A small linear servo bends a robot thumb through this sliding rod and a link. Datum: the axis of the link's pin, along x; y points to the thumb's back, z to its tip.

- Link: its fork is 2.5 mm wide, with rounded ends of 2 mm radius, on a 2 mm pin fixed in the rod.
- Servo: M2.5 × 0.45 stud, 3 mm long, with its shoulder at z = −8.6. Its ram has 0.04 mm of play all round in the nose, which ends at z = −14.1 when the thumb is straight.
- Rail for guidance: 3 mm wide, evenly about x = 0, from y = 3.03 to 5.03. Behind it is a space 2 mm deep, open from the −x side as far as x = 0.3. When the thumb is straight, and the link leans most, the rail reaches from z = 1.8 to −11.8, and the space from z = −2.2 down.
- The servo pulls or is pushed with up to 150 N. The link leans up to 3.1 mm in its 11 mm length, toward the back. No side force may reach the servo.
- Travel 5.3 mm, a million cycles, greased, dry air. 50 a year.

The leaning link turns 150 N into a side force of 150 × 3.1 / 10.55 = 44 N. It points to the back when the servo pulls and to the front when the thumb is pushed, so the rod needs guidance both ways.

It is a nearly square slider, 5.4 × 5.2 mm, milled from cold-drawn stainless 303. Its back face runs on the rail's front with 0.03 mm of play. The pull acts at the pin, only 0.5 mm below the end of the tongue's flat back, so the 44 N rests on about 2.3 × 1.5 mm: 13 MPa on average and 26 at the end. Wear there over a million cycles is still to be tested. A hook passes the rail on the −x side and bears on its back, also with 0.03 mm. The hook's side wall is 1.1 mm thick. A push loads it with 44 N at the pin's height, and only the 6 mm below the shoulder tie it to the slider. If the upper half of that carries the load, its top corner sees about 280 MPa: 156 as the lip bends the wall open, since the load stands at x = 0, 2.15 mm from the wall's middle, 109 from the load's height and 13 from pull. Soft 303 may yield at 190, hence the cold-drawn bar, which yields at about 400.

The hook goes up past the pin, to z = 0.5. If it ended at the shoulder, 2.6 mm below the pin, a push would tip the rod, and the ram would bear in the servo before the rod's foot met the rail: up to 44 × 2.6 / 11.5 = 10 N would get through, where none may. With the 44 N 0.5 mm below its end, the hook lies flat on the rail's back, and the rod shifts by 0.03 mm, less than the ram's 0.04 mm of play, so the servo takes none of it. The load is also only 0.2 mm from the lip's edge, so it rests on the lip's top corner, a triangle of about 0.8 × 2 mm: 55 MPa on average and 165 at the tip, so wear is to be tested here too.

For this the space behind the rail must reach up to z = 0.8, 3 mm higher than the brief has it. That is asked of the post's designer; without it the hook meets the post before the thumb is straight.

At the top, a 2.3 mm tongue enters the fork. Its shoulder lies 2.6 mm below the pin and clears the link's rounded end. The hook rises from the shoulder with a 1 mm radius and passes behind the fork, 0.7 mm clear of the leaning link. The foot is tapped 3.8 mm deep, more than the stud's length, so that the stud's shoulder seats.

The part in build123d (millimetres):

```python
"""Thumb rod. A square slider. Its back slides on the post's rail, and its hook behind the rail."""

import math
from build123d import *

SIDE_PLAY = 0.1  # between the hook's side wall and the rail
PIN_SEAT = 1.995
BUSH_L = 3
LEAD_IN = 0.3
EYE_LEAD = 0.2
EYE_R = 2
BLADE_T = BUSH_L
ROD_D = 4
TONGUE_T = 2.3
TONGUE_L = 2.6
SQUARE_W, SQUARE_FRONT, SQUARE_L, SQUARE_CHAMFER = 5.4, -2.2, 8.6, 0.5  # the thumb's rod
SHOE_Y = 3
RAIL_PLAY = 0.03
RAIL_T = 2
HOOK_T = 1.6
HOOK_TO = 0.2
HOOK_TOP = 0.5  # past the pin, so that a push can't tip the rod
HOOK_ROOT = 1  # radius at the shoulder, left by a 2 mm cutter
STUD_D = 2.5
STUD_PITCH = 0.45
STUD_THREAD = 3.8
STUD_DRILL = 4.6
BOTTOM = (Align.CENTER, Align.CENTER, Align.MIN)


def belt(*circles):
    """The face inside a line that runs anticlockwise round circles (u, v, r); r < 0 is a hollow, r = 0 a corner."""
    spans = []
    for (u0, v0, r0), (u1, v1, r1) in zip(circles, circles[1:] + circles[:1]):
        a = math.atan2(v1 - v0, u1 - u0) + math.asin((r0 - r1) / math.hypot(u1 - u0, v1 - v0))
        out = Vector(math.sin(a), -math.cos(a))
        spans.append((Vector(u0, v0) + out * r0, Vector(u1, v1) + out * r1))
    edges = []
    for (start, end), (onward, _) in zip(spans, spans[1:] + spans[:1]):
        edges.append(Edge.make_line(start, end))
        if (onward - end).length > 1e-6:
            edges.append(Edge.make_tangent_arc(end, (end - start).normalized(), onward))
    return Face(Wire(edges))


def rounded(corners):
    """The face inside anticlockwise corners (u, v, radius)."""
    circles = []
    for before, (u, v, r), after in zip(corners[-1:] + corners[:-1], corners, corners[1:] + corners[:1]):
        here = Vector(u, v)
        back, on = (Vector(*before[:2]) - here).normalized(), (Vector(*after[:2]) - here).normalized()
        centre = here + (back + on) * (r / abs(back.cross(on).Z))
        circles.append((centre.X, centre.Y, math.copysign(r, on.cross(back).Z)))
    return belt(*circles)


def across(face, width, mode=Mode.ADD, x=0):
    """Extrudes a side view (y, z) along x, evenly about x."""
    extrude(Plane.YZ.offset(x - width / 2) * face, amount=width, dir=(1, 0, 0), mode=mode)


def turning(*points):
    """A solid of revolution about z from (radius, z) points."""
    return Solid.revolve(Face(Wire.make_polygon([(r, 0, z) for r, z in points])), 360, Axis.Z)


def bore(place, d, length, lead=LEAD_IN, both=True):
    """A through hole along z of a place, evenly about it, with a lead-in at its lower end or at both."""
    r, h = d / 2, length / 2
    upper = [(r, h - lead), (r + lead, h)] if both else [(r, h)]
    add(place * turning((0, -h), (r + lead, -h), (r, lead - h), *upper, (0, h)), mode=Mode.SUBTRACT)


def blind(place, d, depth, drill_d=None, drill_depth=None):
    """A hole into -z of a place that ends in the drill's point; a thread stands at its major diameter over its tap drill."""
    r, end = (drill_d or d) / 2, drill_depth or depth
    thread = [(d / 2, -depth), (r, -depth)] if drill_d else []
    add(place * turning((0, 0), (d / 2, 0), *thread, (r, -end), (0, -end - 0.36 * r)), mode=Mode.SUBTRACT)


def stud_hole(place):
    blind(place, STUD_D, STUD_THREAD, STUD_D - STUD_PITCH, STUD_DRILL)


def rod_ends(length):
    """The tongue for the link's fork, and the thread for the servo's stud."""
    with Locations(*[(side * (TONGUE_T + ROD_D) / 2, 0, -TONGUE_L) for side in (-1, 1)]):
        Box(ROD_D, 2 * ROD_D, length, align=BOTTOM, mode=Mode.SUBTRACT)
    bore(Rot(0, 90, 0), PIN_SEAT, TONGUE_T, EYE_LEAD, both=False)
    stud_hole(Pos(0, 0, -length) * Rot(180, 0, 0))


half, c, lip, wall = SQUARE_W / 2, SQUARE_CHAMFER, SHOE_Y + RAIL_T + 2 * RAIL_PLAY, -BLADE_T / 2 - SIDE_PLAY
with BuildPart() as rod:
    with BuildSketch(Plane.XY.offset(-SQUARE_L)):
        Polygon((c - half, SQUARE_FRONT), (half - c, SQUARE_FRONT), (half, SQUARE_FRONT + c), (half, SHOE_Y), (wall, SHOE_Y), (wall, lip), (HOOK_TO, lip),
                (HOOK_TO, lip + HOOK_T), (-half, lip + HOOK_T), (-half, SQUARE_FRONT + c), align=None)
    extrude(amount=SQUARE_L - TONGUE_L)
    across(rounded([(SQUARE_FRONT, -TONGUE_L, 0), (SHOE_Y, -TONGUE_L, 0), (SHOE_Y, EYE_R, 1.5), (SQUARE_FRONT, EYE_R, 1.5)]), TONGUE_T)
    rod_ends(SQUARE_L)
    # The hook goes on up behind the link's fork: first its side wall, then its lip
    foot, back = -TONGUE_L - HOOK_ROOT, lip + HOOK_T
    across(rounded([(0, foot, 0), (back, foot, 0), (back, HOOK_TOP, 0), (SHOE_Y, HOOK_TOP, 0), (SHOE_Y, -TONGUE_L, HOOK_ROOT), (0, -TONGUE_L, 0)]), half + wall, x=(wall - half) / 2)
    across(rounded([(lip, foot, 0), (back, foot, 0), (back, HOOK_TOP, 0), (lip, HOOK_TOP, 0)]), half + HOOK_TO, x=(HOOK_TO - half) / 2)

result = rod.part
```
